A depth camera looks forward through a window low in the robot's nose. Design the piece that holds it on the chassis.

Take the top of the chassis plate, directly below the camera's back face, as the datum. The camera is 80 wide, 24 high and 24 deep, and weighs 70 g. Its optical axis must be 21 mm above the plate. It has two M3 threads in its back, 45 mm apart, on that axis. The plate offers two M4 threads, 15 mm behind the back face and 44 mm apart.

Behind the camera there is 48 mm before the battery tray, and above the plate 88 mm before the screw heads under the lidar's mount. The view must not shift when the robot bumps over a threshold. Damp air with traces of disinfectant. 200 a year.

The camera wants a vertical face and the plate a horizontal one, so a single bend does the job. I use 2 mm 5052 aluminium: it folds well and can stay bare in damp air, which saves a coating. It is laser cut, tumbled and folded.

The upright is 64 mm wide and 29 mm high. Two 3.4 mm holes, 45 mm apart and 21 mm up, take the camera's screws with 6.3 mm of metal above them. The camera sits on the outer face, so the bend's inside and the screw heads are behind it.

The foot is 24 mm deep, with 4.5 mm holes at 15 mm. That leaves the M4 heads clear of the bend and of the camera's screws. At 70 g even a 10 g jolt is only 7 N, which 27 mm ahead of the foot's screws gives 0.19 N m. Over the section at their holes, 55 × 2² / 6 = 37 mm³, that is about 5 MPa.

The part in build123d (millimetres):

```python
"""Camera bracket."""

from build123d import *

UP = (0, 0, 1)
AFT = (1, 0, 0)
ON, CUT = (Align.CENTER, Align.CENTER, Align.MIN), Mode.SUBTRACT
CLEAR = {3: 3.4, 4: 4.5, 5: 5.5, 6: 6.6}


def grid(xs, ys):
    return [(x, y) for x in xs for y in ys]


def about(centre, half):
    return (centre - half, centre + half)


SHEET = 2
WINDOW_Z = 125
PLATE_Z = 100
PLATE_T = 4
FLOOR_Z = PLATE_Z + PLATE_T
CAMERA_PITCH = 45
ANGLE_W, ANGLE_FOOT, ANGLE_HOLES = 64, 24, grid((15,), about(0, 22))


def seat(point, way=UP, x=None):
    """The place at point whose z runs along way."""
    return Location(Plane(point, x_dir=x, z_dir=way))


def level(points, z):
    return [(x, y, z) for x, y in points]


def rods(d, points, way, length, mode=Mode.ADD):
    with Locations(*[seat(p, way) for p in points]):
        Cylinder(d / 2, length, align=ON, mode=mode)


def holes(d, points, way, depth):
    rods(d, points, way, depth, CUT)


def folded(points, t, plane=Plane.XZ, radii=None):
    """The section of a bent sheet: points run along one face, the metal lies on their left; inner radii are t unless given."""
    face = [Vector(p) for p in points]
    runs = [(b - a).normalized() for a, b in zip(face, face[1:])]
    lefts = [Vector(-run.Y, run.X) for run in runs]
    back = [p + (a + b) * (t / (1 + a.dot(b))) for p, a, b in zip(face, lefts[:1] + lefts, lefts + lefts[-1:])]
    with BuildSketch(plane) as sketch:
        Polygon(*[(p.X, p.Y) for p in face + back[::-1]], align=None)
        for k, r in enumerate(radii or [t] * (len(face) - 2), 1):
            outside = runs[k - 1].cross(runs[k]).Z > 0
            fillet(sketch.vertices().sort_by_distance(face[k])[0], r + t * outside)
            fillet(sketch.vertices().sort_by_distance(back[k])[0], r + t * (not outside))
    return sketch.sketch


def angle(w, foot, h, t, screws, d):
    """An angle with its upright at x = 0 and its foot toward +x."""
    with BuildPart() as part:
        extrude(folded([(0, h), (0, 0), (foot, 0)], t), w / 2, both=True)
        if screws:
            holes(d, level(screws, 0), UP, t)
    return part.part


with BuildPart() as bracket:
    add(angle(ANGLE_W, ANGLE_FOOT, WINDOW_Z - FLOOR_Z + 8, SHEET, ANGLE_HOLES, CLEAR[4]))
    holes(CLEAR[3], [(0, y, WINDOW_Z - FLOOR_Z) for y in about(0, CAMERA_PITCH / 2)], AFT, SHEET)

result = bracket.part
```
